The motorised lifter of a cutting torch needs protection from sparks and dust on its front and top. Two flat side sheets, 121 mm apart inside, close the flanks and belong permanently to this piece.

Heights are from the lifter's underside, depths from the carriage face behind it. The mechanism reaches 116 mm forward and 494 mm up. A ram comes out below, so the underside stays open. In front, the torch's fittings rise and fall from 180 mm onward.

Three gas hoses pass over the top and are tied to an M6 stud, pressed in from inside, 105 mm forward and 40 mm right of centre.

The cover comes off whole for service. Eighty a year.

Front and top can be one sheet with a single bend, which leaves no seam where sparks land. The part is 1.5 mm DC01, laser-cut and bent to an L, 121 mm wide to fit between the side sheets that are welded to it.

The front stands 120 mm from the carriage face. Less the sheet, that leaves 2.5 mm to the mechanism, and 60 mm to the torch's fittings outside. The top is 497 mm up, 1.5 mm clear of the highest piece inside. It stops 0.5 mm short of the carriage face, so the cover does not jam when it is pushed home.

The bend's inside radius is one sheet thickness. The only hole is 6 mm, for the hose stud. The screws go through the side sheets, so the front stays plain.

The model, in FreeCAD:

```python
"""Lifter cover."""

import math

import FreeCAD as App
import Part
from FreeCAD import Vector

LIFTER_W, LIFTER_H, LIFTER_D, LIFTER_SHEET = 124, 497, 120, 1.5
LIFTER_PATH = [(-0.5, LIFTER_H), (-LIFTER_D, LIFTER_H), (-LIFTER_D, 0)]
HOSE_POST_AT = (40, -105)
DOWN = Vector(0, 0, -1)


def folded(path, thickness, length, x):
    """Sheet that lies inside a square corner in the YZ plane, bent at an inside radius of one thickness."""
    (front, top), (back, _), (_, bottom) = path
    wide, tight = 2 * thickness, thickness
    bend_y, bend_z = back + wide, top - wide

    def at(y, z):
        return Vector(x, y, z)

    def bend(radius):
        middle = radius * math.sqrt(0.5)
        return Part.Arc(
            at(bend_y, bend_z + radius),
            at(bend_y - middle, bend_z + middle),
            at(bend_y - radius, bend_z),
        ).toShape()

    section = Part.Wire([
        Part.makeLine(at(front, top), at(bend_y, top)),
        bend(wide),
        Part.makeLine(at(back, bend_z), at(back, bottom)),
        Part.makeLine(at(back, bottom), at(back + thickness, bottom)),
        Part.makeLine(at(back + thickness, bottom), at(back + thickness, bend_z)),
        bend(tight),
        Part.makeLine(at(bend_y, top - thickness), at(front, top - thickness)),
        Part.makeLine(at(front, top - thickness), at(front, top)),
    ])
    return Part.Face(section).extrude(Vector(length, 0, 0))


def make_lifter_cover():
    cover = folded(LIFTER_PATH, LIFTER_SHEET, LIFTER_W - 2 * LIFTER_SHEET, LIFTER_SHEET - LIFTER_W / 2)
    hole = Part.makeCylinder(6 / 2, LIFTER_SHEET, Vector(*HOSE_POST_AT, LIFTER_H), DOWN)
    return cover.cut(hole)


result = make_lifter_cover()
Part.show(result)
```
